500 a year of a small plunger that passes the blow of a swinging arm to a shock absorber, and keeps side load off the absorber's 6 mm rod.

It slides in a collar. Measured back from the collar's front face: a wiper from 1 to 4 mm, a bush of 14 mm bore from 4 to 19 mm, a land of 14.5 mm bore from 19 to 21 mm, then a chamber of 18.5 mm bore. The absorber's rod pushes from behind but isn't fastened to it. The plunger must stand 18 mm out of the face when free, go in flush, and never fall out.

It meets a flat hardened pad. At first touch its axis is tilted 7° to the pad's normal, and the tilt falls to zero as it goes in. The mean force is 2.2 kN, two million times. Grease inside, coolant outside.

The tip slides on a hard pad under load while the stem runs in a bush, so the surface has to be hard and the core tough. I turn it from 16MnCr5, case harden it and grind the stem to 13.96 mm.

The tip is a crown of 40 mm radius. At 7° it touches 40 × sin 7° = 4.9 mm off the axis, still on the crown, which ends 6.7 mm off it. With a 60 mm radius the contact would run on to the edge. That edge has a 0.3 mm radius, for on the way in from behind a sharp one can score the bush and cut the wiper's lip. With the plunger flush, the radius still ends 0.1 mm ahead of the wiper.

A head 17.5 mm across and 3 mm thick passes the chamber but not the land, so it keeps the plunger captive. The length follows: 21 mm back to the chamber, 18 of travel and 3 of head make 42 mm. The back is flat, and the absorber's rod only leans on it. A round undercut where the stem meets the head frees the grinding wheel and avoids a sharp corner in the hardened steel. It is 2 mm wide and 0.3 mm deep, with 0.5 mm radii. The one at the head ends 6.98 − 0.3 + 0.5 = 7.18 mm off the axis, inside the land's 7.25 mm, so the head's flat face meets the land and the plunger stands the full 18 mm out. A 1 mm radius is too large: at the edge of the land's bore it stands 0.1 mm proud of the head's face, and the plunger stops there, 17.9 mm out.

The part in build123d (millimetres):

```python
"""Stop plunger. It floats in the collar's bush: the absorber's rod only bears on its head, at z = 0. Its crowned tip slides on the pad as the arm turns."""

from math import asin, cos
from build123d import *

STOP_COLLAR, PLUNGER_D, PLUNGER_TRAVEL = 57, 14, 18  # the collar's length, the bush's bore and the plunger's travel
CUT = Mode.SUBTRACT
UNDERCUT = (2, 0.3)  # wide and deep, where a ground seat meets its shoulder
UNDERCUT_R, TIP_R = 0.5, 0.3  # radii of the undercut's corners, to end inside the land's bore, and of the crown's edge, to spare bush and wiper
PLUNGER_STEM, PLUNGER_HEAD_D, PLUNGER_HEAD, PLUNGER_CROWN = PLUNGER_D - 0.04, 17.5, 3, 40
GUIDE = 15
WIPER = 3
LAND = 2
WIPER_Z = STOP_COLLAR - 1 - WIPER
GUIDE_Z = WIPER_Z - GUIDE
LAND_Z = GUIDE_Z - LAND
PLUNGER_LENGTH = STOP_COLLAR - LAND_Z + PLUNGER_TRAVEL + PLUNGER_HEAD
PLUNGER_COVE = (PLUNGER_STEM / 2 - UNDERCUT[1] + UNDERCUT_R, PLUNGER_HEAD + UNDERCUT_R)  # radius and z of the centre of the undercut's corner at the head
stock = 0

r, head, (cove_r, cove_z) = PLUNGER_STEM / 2 + stock, PLUNGER_HEAD_D / 2, PLUNGER_COVE
rim = (r, PLUNGER_LENGTH - PLUNGER_CROWN * (1 - cos(asin(r / PLUNGER_CROWN))))
with BuildPart() as plunger:
    with BuildSketch(Plane.XZ) as profile:
        with BuildLine():
            Polyline((0, PLUNGER_LENGTH), (0, 0), (head - 0.5, 0), (head, 0.5), (head, PLUNGER_HEAD), (cove_r, PLUNGER_HEAD), PLUNGER_COVE, (r, cove_z), rim)
            RadiusArc(rim, (0, PLUNGER_LENGTH), -PLUNGER_CROWN)
        make_face()
        with Locations((cove_r, PLUNGER_HEAD + UNDERCUT[0] / 2)):
            SlotOverall(UNDERCUT[0], 2 * UNDERCUT_R, rotation=90, mode=CUT)
        fillet(profile.vertices().sort_by_distance((*rim, 0))[0], TIP_R)
    revolve(axis=Axis.Z)

result = plunger.part
```
